**Needed:** 400 a year, to carry torque from a clutch gear out to the wheel of a throwable robot. Wet may get past the hub's seals to the outer end.

**Positions from the inboard end of its bush, outboard positive:**
- Bush, 10 mm bore, 0 to 22.1; lip seal for 10 mm, 22.1 to 25.1.
- Wheel hub: hexagon hole, 8 mm across flats, 26.9 to 29.9. A washer under an M4 screw holds it on and must leave it 0.1 mm of end play.
- Clutch gear: 8 mm bore, outer face at -2.4. Six 3 mm balls in it, on a 16 mm circle, with centres at -3.1 when engaged.
- Disc, spring, seat and shim end at -9.7, backed by an E-clip for a 6 mm groove. Free room to -13.5.

**Function:** a 70 N spring pushes the balls outboard. They must let go between 0.5 and 0.8 N m, and catch again within 30°. The hub shifts up to 0.08 mm sideways in a landing and must not bend the axle.

Balls that click under load and a seal lip that may get wet both want a hard surface that resists rust, so I turn the axle from 420, harden and temper it right through and grind the journals.

**Clutch face.** A 21 mm flange, 2.3 mm thick, has twelve 90° cones. At 45° the 70 N spring holds 70 × 0.008 = 0.56 N m without friction, and somewhat more greased. Twelve seats for six balls bring them home within 30°. Each cone is 1.42 mm deep, which puts the ball's centre 0.7 mm off the face.

**Inboard** a 7.95 mm stub carries the gear and spring stack, with the clip's groove near its end.

**Outboard** a 9.95 mm journal runs through bush and seal. The hexagon is 7.8 mm across flats: 0.2 mm of play, more than the hub's shift. It ends 0.1 mm beyond the hub's floor, so the washer clamps on the axle and the hub keeps its end play. The M4 thread is 9 mm deep.

The model, in build123d:

```python
"""Axle, along Z with outboard positive. z = 0 is the middle of the robot's body; the inboard end of the axle's bush is at z = 64.4."""

import math
from functools import cache
from build123d import *

TIP_CHAMFER = 0.3
HUB_AT = 76
END_PLAY = 0.1
HUB_DEPTH = 15.3
HUB_FLOOR_T = 3
HUB_L = HUB_DEPTH + HUB_FLOOR_T
HEX_AF, HEX_PLAY = 8, 0.2  # more play than the hub shifts in a landing, so that none bends the axle
SHOULDER, WASHER_AT = HUB_AT + HUB_DEPTH - END_PLAY, HUB_AT + HUB_L + END_PLAY
AXLE_D, STUB_D, AXLE_IN, AXLE_OUT = 9.95, 7.95, 52.8, WASHER_AT
WHEEL_SCREW = 4
AXLE_MOUTH = 4.6
FLANGE_D, FLANGE_AT, FLANGE_T, AXLE_FILLET = 21, 62, 2.3, 0.5
BALL_D = 3
BALL_R = 8
BALL_PROUD = 0.7
BALLS, BALL_SEATS = 6, 12  # after a slip, all balls drop in again within 30 degrees
BALL_SEAT = BALL_D / math.sqrt(2) - BALL_PROUD  # depth of the 90 degree cone
DISC_T = 1
SEAT_T = 0.8
SPRING_L = 3
SHIM_T = 0.3
CLIP_GROOVE_D, CLIP_T = 6, 0.7  # DIN 6799
DISC_AT = FLANGE_AT - BALL_PROUD - BALL_D / 2 - DISC_T
SEAT_AT = DISC_AT - SPRING_L - SEAT_T
PITCHES = {2: 0.4, 2.5: 0.45, 3: 0.5, 4: 0.7, 5: 0.8}  # ISO metric coarse
THREAD_DEPTH = {"thin wall": 3.6, "front eyelet": 4.1, "board": 5.1, "bracket": 6.5, "shell": 6.8, "tail": 7.3,
                "plunger": 8.3, "axle": 9}
UP = (Align.CENTER, Align.CENTER, Align.MIN)
DOWN = (Align.CENTER, Align.CENTER, Align.MAX)


def level(z):
    return Plane.XY.offset(z)


def outline(corners):
    """A face through corners (x, y) or (x, y, radius)."""
    with BuildSketch() as sketch:
        Polygon(*[c[:2] for c in corners], align=None)
        for x, y, *radius in corners:
            if radius:
                fillet(sketch.vertices().sort_by_distance((x, y, 0))[0], radius[0])
    face = sketch.sketch.face()
    return face if face.normal_at().Z > 0 else -face


def turned(corners):
    """A solid of revolution about Z through corners (r, z) or (r, z, radius)."""
    section = outline(corners)
    with BuildPart() as part:
        revolve(Plane.XZ * section, Axis.Z)
    return part.part


def grooved(r, grooves):
    """The corners of grooves in a shaft of radius r, rising along z."""
    return [corner for z, width, d in grooves for corner in ((r, z), (d / 2, z), (d / 2, z + width), (r, z + width))]


def pilot_depth(d, depth):
    return depth + 1.6 * PITCHES[d]


@cache
def tapped(d, depth):
    """A blind tapped hole with its flat-bottomed pilot, down from z = 0."""
    core, floor = (d - PITCHES[d]) / 2, -pilot_depth(d, depth)
    return turned([(0, 0), (0, floor), (core, floor), (core, -depth), (d / 2, -depth), (d / 2, 0)])


def tap(part, plane, places, d, depth):
    """Sinks tapped holes into a part from the plane."""
    return part.cut(*[plane * Pos(x, y) * tapped(d, THREAD_DEPTH[depth]) for x, y in places])


def polar(r, degrees):
    return r * math.cos(math.radians(degrees)), r * math.sin(math.radians(degrees))


CLIP_GROOVE = (SEAT_AT - SHIM_T - CLIP_T - 0.05, CLIP_T + 0.05, CLIP_GROOVE_D)
BALL_PLACES, SEAT_PLACES = ([polar(BALL_R, 360 * k / count) for k in range(count)] for count in (BALLS, BALL_SEATS))


def axle_profile():
    """The axle's corners (r, z) from its inner end outward; z is measured from the middle of the body."""
    stub, r, flange, back = STUB_D / 2, AXLE_D / 2, FLANGE_D / 2, FLANGE_AT + FLANGE_T
    return [(stub - TIP_CHAMFER, AXLE_IN), (stub, AXLE_IN + TIP_CHAMFER), *grooved(stub, [CLIP_GROOVE]), (stub, FLANGE_AT, AXLE_FILLET), (flange, FLANGE_AT), (flange, back),
            (r, back, AXLE_FILLET), (r, SHOULDER - 0.5), (r - 0.2, SHOULDER), (r - 0.2, AXLE_OUT - 1.1), (r - 1.3, AXLE_OUT)]


AXLE_HEX = HEX_AF - HEX_PLAY

blank = turned([(0, AXLE_IN), *axle_profile(), (0, AXLE_OUT)])
with BuildPart() as part:
    add(blank)
    with BuildSketch(level(SHOULDER)):
        Circle(AXLE_D)
        RegularPolygon(AXLE_HEX / 2, 6, major_radius=False, mode=Mode.SUBTRACT)
    extrude(amount=AXLE_OUT - SHOULDER, mode=Mode.SUBTRACT)
    with Locations(level(AXLE_OUT)):
        Cone(0, AXLE_MOUTH / 2, AXLE_MOUTH / 2, align=DOWN, mode=Mode.SUBTRACT)
    with Locations(level(FLANGE_AT)):
        with Locations(*SEAT_PLACES):
            Cone(BALL_SEAT, 0, BALL_SEAT, align=UP, mode=Mode.SUBTRACT)

result = tap(part.part, level(AXLE_OUT), [(0, 0)], WHEEL_SCREW, "axle")
```
